A toy robot's gripper carries a hollow ball 82 mm across, made of two halves that a child snaps together, and this is the upper one. From the joint plane the lower half offers a round seat that is 39.75 mm in radius at its mouth and 39.54 mm from 0.4 to 1.0 mm deep, followed by a groove of 39.94 mm radius from 1.1 to 2.5 mm deep. The gripper squeezes the ball with about a newton and drops it from about 60 mm many times; the whole ball may weigh 25 g, of which the lower half takes about 8 g, and 100,000 balls are made a year.

The lower half leaves 17 g, and the ball must survive drops. Polypropylene is light and tough, and a 0.85 mm wall over most of the shell gives a half of about 11 g.

At the joint a lip of 39.5 mm radius reaches 2.6 mm into the other half and centres it with 0.04 mm of play. Two barbs on opposite sides stand out 0.4 mm and drop into the groove. Each is 24 mm wide. A barb all the way round would have to stretch the whole rim at once, while two let it go slightly oval.

A barb is an undercut for the mould, so a side core forms the space behind each one.

Inside, the wall runs nearly straight from the lip to 11.8 mm above the joint, leaning about 1 degree. The core can then draw out past the lip, and the rim gains stiffness where the snap loads it. The plastic enters at the pole, parts round the three air holes, closes again behind each while it is still hot, and runs on evenly to all sides. The weld lines behind the holes are the places to watch when the first mouldings are dropped. The rim is 2.4 mm thick at the joint, though, nearly three times the wall through which it is packed. It will sink a little there and shrink more than the shell, so the lip's size in the mould has to be corrected after the first mouldings.

A loose half is a cup, 77 mm across its opening and 43 mm deep, and without holes it could seal over a small child's nose and mouth and be held there by suction. Three holes of 5 mm therefore let air through the shell, 120 degrees apart and 15 mm from the axis through the pole. They run along the mould's draw, so plain pins on the core form them. The lower half is a cup too, and its designer is asked for the same three holes.

The part in CadQuery (millimetres):

```python
"""Upper ball half. Two barbs on its lip snap into the other half's groove."""

import math
import cadquery as cq


def polar(r, angle):
    return r * math.cos(math.radians(angle)), r * math.sin(math.radians(angle))


BARB = 0.4
BALL_D = 82
BALL_WALL = 0.85
BALL_LIP = 39.5
BARB_W, BARB_AT = 24, 1.15
AIR_HOLES, AIR_D, AIR_R = 3, 5, 15  # they keep a loose half from sealing over a child's nose and mouth


def ball_half(joint):
    """A shell whose rim is the line of points from its outside inward."""
    r, inner = BALL_D / 2, BALL_D / 2 - BALL_WALL
    rise = math.degrees(math.asin(joint[-1][1] / inner))
    return (
        cq.Workplane("XZ")
        .moveTo(r, 0)
        .threePointArc(polar(r, 45), polar(r, 88.5))
        .lineTo(0, polar(r, 88.5)[1])
        .lineTo(0, polar(inner, 88.5)[1])
        .lineTo(*polar(inner, 88.5))
        .threePointArc(polar(inner, 45), polar(inner, rise))
        .polyline(joint[-2::-1], includeCurrent=True)
        .close()
        .revolve(360, (0, 0), (0, 1))
    )


barbs = (
    cq.Workplane("XZ")
    .polyline([(BALL_LIP - 0.5, -1.05), (BALL_LIP, -1.05), (BALL_LIP + BARB, -BARB_AT), (BALL_LIP + BARB, -1.5), (BALL_LIP - 0.1, -2.5), (BALL_LIP - 0.5, -2.5)])
    .close()
    .revolve(360, (0, 0), (0, 1))
    .intersect(cq.Workplane("XY").box(BALL_D, BARB_W, 6))
)
air_holes = (
    cq.Workplane("XY")
    .polarArray(AIR_R, 90, 360, AIR_HOLES)
    .circle(AIR_D / 2)
    .extrude(BALL_D / 2)
)

result = (
    ball_half([(BALL_LIP, 0), (BALL_LIP, -2), (BALL_LIP - 0.2, -2.6), (BALL_LIP - BALL_WALL, -2.6), (0, 11.8)])
    .union(barbs)
    .cut(air_holes)
)
```
